Dropped screws and fingers must be kept off a linear guide while its carriage still reaches out at both sides to carry a bridge. The cover for it is fixed only at its ends, to two end plates whose inner faces are 640 mm apart. Each plate offers a flat seat 36 mm wide, 60 mm above the guide's underside, with M3 threads 10 mm either side of the centreline and 7 mm in from the plate. The carriage's deck passes below at 51 mm, with screw heads up to 52 mm. Its wings rise from 24.5 mm off the centreline to the bridge's flat underside at 73 mm. The guide's side walls end at 41 mm, and the carriage's arms pass out over them. The gantry runs only inside its user's guard. The hall is dry and clean, and people touch the edges when they grease the guide. The yearly need is 200.

The cover has to span 640 mm without a prop, between wings only 49 mm apart. An extruded section in 6063-T6 does this in one piece: sawn to 639 mm, which leaves 0.5 mm at each end, then drilled and anodised.

It is 46 mm wide, so 1.5 mm remains to each wing. The sides are 2.2 mm thick and end at 53 mm, 2 mm above the carriage's deck. The top is arched outside, up to 64 mm, but flat inside at 60 mm. That flat lies directly on the end plates' seats and makes the top 3.5 mm thick where the screws are. It also clears the moving screw heads by 8 mm.

Four spot faces of 6.5 mm give the M3 button heads a level seat on the arch, with 2.6 mm of metal below. The lower lips leave the die with a 0.5 mm radius, so hands meet no sharp edge along them. The saw would leave the ends sharp, so they are chamfered by 0.3 mm, and the rims of the spot faces are broken as much by hand, both before anodising.

The cover keeps fingers off from above only. Between the guide's walls and the lips a slot 12 mm high stays open on both sides, and a finger fits in. The carriage's arms run through this slot, so no longer lip can close it. The gantry must therefore run only inside its user's guard, and the guide be greased with the drives switched off.

The part in build123d (millimetres):

```python
"""Support cover. z = 0 on the guide's underside; y = 0 on the cover's sawn front end, 0.5 from the end plate."""

import math
from collections import namedtuple
from types import SimpleNamespace as Sizes
from build123d import *

CROWN = 70  # top of the gantry's other covers; this one's is SUPPORT.crown
PAD_H = 63  # where the other covers lie on their seats; this one's is SUPPORT.pad
COVER_T, COVER_GAP = 2.2, 0.5  # the gap at each sawn end
LIP_R = 0.5  # the die rounds the edges of the cover's lips
SAWN_EDGE = 0.3  # chamfer round the sawn ends; the rims of the spot faces are broken as much by hand, and drawn sharp
GUIDE_15 = Sizes(name="15", w=15, h=15, waist=11, pitch=60, screw=4, head=7.5, sink=5.3, bolt=16,
                 top=28, gap=4.3, block_w=34, block_l=61.4, steel_l=39.4, along=26, across=26, deep=5, grip=12, block_bolt=16, shoulder=3, port=20)
SUPPORT = Sizes(name="Support", w=65, length=640, wall_h=41, crown=64, pad=60, lip=53, cover_w=46, drop=2.5, cover_x=10, cover_y=7,
                carriage=125, wing=8, wing_screws=(-54.5, -24.5, 49.5), at=318, arm_low=42.5, deck=51,
                end_x=27, end_z=(10, 34), plate_t=5, buffer=(7.5, 43), panel=(3, 10, 0.4),
                guide=GUIDE_15, rails=(0,), rail_play=0.5, waist=20.5, rail_y=5, rail_l=610, blocks=(31, 94), boss_w=36, buffer_boss=(36, 2), cover_boss=(52, 12),
                aim=(-50,), duct=False, fix_x=16, fix_y=(50, 170, 290, 470, 590), foot_x=16, foot_y=range(20, 630, 200))
SUPPORT_X, SUPPORT_FRONT = -650, 47
PITCH = {3: 0.5, 4: 0.7, 5: 0.8, 6: 1}  # ISO metric coarse
CLEAR = {3: 3.4, 4: 4.5, 5: 5.5, 6: 6.6}  # ISO 273 medium
COUNTERBORE = {3: 6, 4: 7.5, 5: 9.5, 6: 11}
COUNTERSINK = {4: 9}  # ISO 10642
UP = (0, 0, 1)
STAND = (Align.CENTER, Align.CENTER, Align.MIN)
HANG = (Align.CENTER, Align.CENTER, Align.MAX)
BOTH = (-1, 1)
Holes = namedtuple("Holes", "kind size way points depth through sink along", defaults=(False, 0, None))
DOWEL_SLOT_L = 7  # length of a slot for a dowel; this cover has none


def facing(point, way):
    return Plane(point, z_dir=way).location


def drilled_depth(holes):
    return holes.depth + (0 if holes.through else 3 * PITCH[holes.size])


def slot_mouths(holes):
    with BuildSketch(*[Plane(point, holes.along, holes.way) for point in holes.points], mode=Mode.PRIVATE) as face:
        SlotOverall(DOWEL_SLOT_L, holes.size)
    return face.sketch


def drill(table):
    """Cuts each pattern of the table from the part that is being built."""
    for holes in table.values():
        if holes.kind == "slot":
            extrude(slot_mouths(holes), amount=-holes.depth, mode=Mode.SUBTRACT)
            continue
        with Locations(*[facing(point, holes.way) for point in holes.points]):
            bore = holes.size if holes.kind in ("tap", "ream") else CLEAR[holes.size]
            Cylinder(bore / 2, holes.depth, align=HANG, mode=Mode.SUBTRACT)
            if holes.kind == "tap" and not holes.through:
                Cylinder((holes.size - PITCH[holes.size]) / 2, drilled_depth(holes), align=HANG, mode=Mode.SUBTRACT)
            if holes.kind == "ream" and not holes.through:
                Cylinder((round(holes.size) - 0.2) / 2, holes.depth + 1, align=HANG, mode=Mode.SUBTRACT)
            if holes.kind == "countersunk":
                Cone(0, COUNTERSINK[holes.size] / 2, COUNTERSINK[holes.size] / 2, align=HANG, mode=Mode.SUBTRACT)
            if holes.sink:
                Cylinder(COUNTERBORE[holes.size] / 2, holes.sink, align=HANG, mode=Mode.SUBTRACT)


def outline(corners):
    """A face through the corners (x, y) or (x, y, radius)."""
    if sum(a[0] * b[1] - b[0] * a[1] for a, b in zip(corners, corners[1:] + corners[:1])) < 0:
        corners = corners[::-1]
    with BuildSketch(mode=Mode.PRIVATE) as face:
        Polygon(*[corner[:2] for corner in corners], align=None)
        for x, y, radius in (corner for corner in corners if len(corner) == 3):
            fillet(face.vertices().sort_by_distance((x, y, 0))[0], radius)
    return face.sketch


def symmetric(half):
    return half + [(-x, *rest) for x, *rest in reversed(half)]


def crown_at(m, x, crown=CROWN):
    """Height of a cover's arched top."""
    radius = (m.cover_w**2 / 4 + m.drop**2) / (2 * m.drop)
    return crown - radius + math.sqrt(radius**2 - x**2)


def arch(m, low, inset=0, radius=0, crown=CROWN):
    """All that lies under a cover's top, down to low, and inset from its top and sides."""
    half = m.cover_w / 2 - inset
    eaves = crown_at(m, half, crown) - inset
    with BuildSketch(mode=Mode.PRIVATE) as face:
        with BuildLine():
            Polyline((-half, eaves), (-half, low), (half, low), (half, eaves))
            ThreePointArc((half, eaves), (0, crown - inset), (-half, eaves))
        make_face()
        if radius:
            fillet(face.vertices().group_by(Axis.Y)[-1], radius)
    return face.sketch


def extruded(section, length, holes):
    with BuildPart() as bar:
        with BuildSketch(Plane.XZ):
            add(section)
        extrude(amount=-length)
        drill(holes)
    return bar.part


def support_cover_section():
    m = SUPPORT
    with BuildSketch(mode=Mode.PRIVATE) as face:
        add(arch(m, m.lip, radius=2.5, crown=m.crown))
        inner = m.cover_w / 2 - COVER_T
        add(outline(symmetric([(inner, m.lip), (inner, m.pad, 2.5)])), mode=Mode.SUBTRACT)
        fillet(face.vertices().group_by(Axis.Y)[0], LIP_R)
    return face.sketch


def cover_length(m):
    return m.length - 2 * COVER_GAP


def cover_holes(m):
    """The screws sit on spot faces in the arched top."""
    seats, size, crown = (m, 3, m.crown) if m is SUPPORT else (m.seats, 4, CROWN)
    spot = round(crown_at(m, seats.cover_x + size, crown) - 0.6, 1)
    points = [(s * seats.cover_x, y - COVER_GAP, spot) for y in (seats.cover_y, m.length - seats.cover_y) for s in BOTH]
    return {"screws": Holes("clear", size, UP, points, spot - (m.pad if m is SUPPORT else PAD_H), True)}


SUPPORT.place, SUPPORT.on, SUPPORT.moves = Pos(SUPPORT_X, SUPPORT_FRONT, 0), "frame", "bridge"
m = SUPPORT
section = support_cover_section()

holes = cover_holes(m)
with BuildPart() as part:
    add(extruded(section, cover_length(m), holes))
    with Locations(*holes["screws"].points):
        Cylinder(holes["screws"].size + 0.25, 4, align=STAND, mode=Mode.SUBTRACT)
    chamfer(part.faces().filter_by(Axis.Y).edges(), SAWN_EDGE)

result = part.part
```
